Two 12 V lead batteries stand side by side on a tray in an off-road vehicle, and they need holding down. Along the line across both, measured from the first hold-down rod, the batteries cover 22.5 to 197.5 mm and 212.5 to 387.5 mm. The second rod is at 410 mm. Both rods are M8 and come up past the batteries' flat tops, which are level.

The poles stand 140 mm to each side of that line, 22 mm thick and live, so keep well away from them. Each has a push-on rubber cover. On a bad bump the batteries push up with their own weight, 300 N each. People take the piece off with a spanner to change a battery. One per vehicle, twelve a year.

A flat bar across both tops, pulled down by a nut at each end, is enough. It is 442 mm long with 9 mm holes 410 mm apart, which leaves 16 mm beyond each hole's centre.

If each battery pushes at its middle, 110 mm from the nearer rod, the bending is 300 N × 0.11 m = 33 Nm. A section of 40 × 6 mm has 240 mm³, so the stress is about 138 MPa. Mild steel yields at 235 MPa. At 4 mm thickness the stress would pass 300 MPa, so 6 mm it is.

The 40 mm width leaves 109 mm from the bar's edge to the nearest pole. Loose, the bar is long enough to short two poles, and paint is no insulation, so the poles' covers stay on whenever it is lifted off or put back. Corners are rounded to 6 mm for the hands that lift it off. It is laser-cut and painted, with nothing to bend or weld.

The part in CadQuery (millimetres):

```python
"""Battery strap. y runs along the line across both batteries, with the first rod at y = 50; the batteries' tops are at z = 0."""

import cadquery as cq

TRAY_T = 6
TIE_Y = (50, 460)
CLEAR = {4: 4.5, 5: 5.5, 6: 6.6, 8: 9, 10: 11, 12: 13.5, 16: 17.5, 20: 22}

result = (
    cq.Workplane("XY", origin=(0, (TIE_Y[0] + TIE_Y[1]) / 2, 0))
    .box(40, TIE_Y[1] - TIE_Y[0] + 2 * 16, TRAY_T, centered=(True, True, False))
    .edges("|Z")
    .fillet(6)
    .cut(
        cq.Workplane("XY")
        .pushPoints([(0, y) for y in TIE_Y])
        .circle(CLEAR[8] / 2)
        .extrude(TRAY_T)
    )
)
```
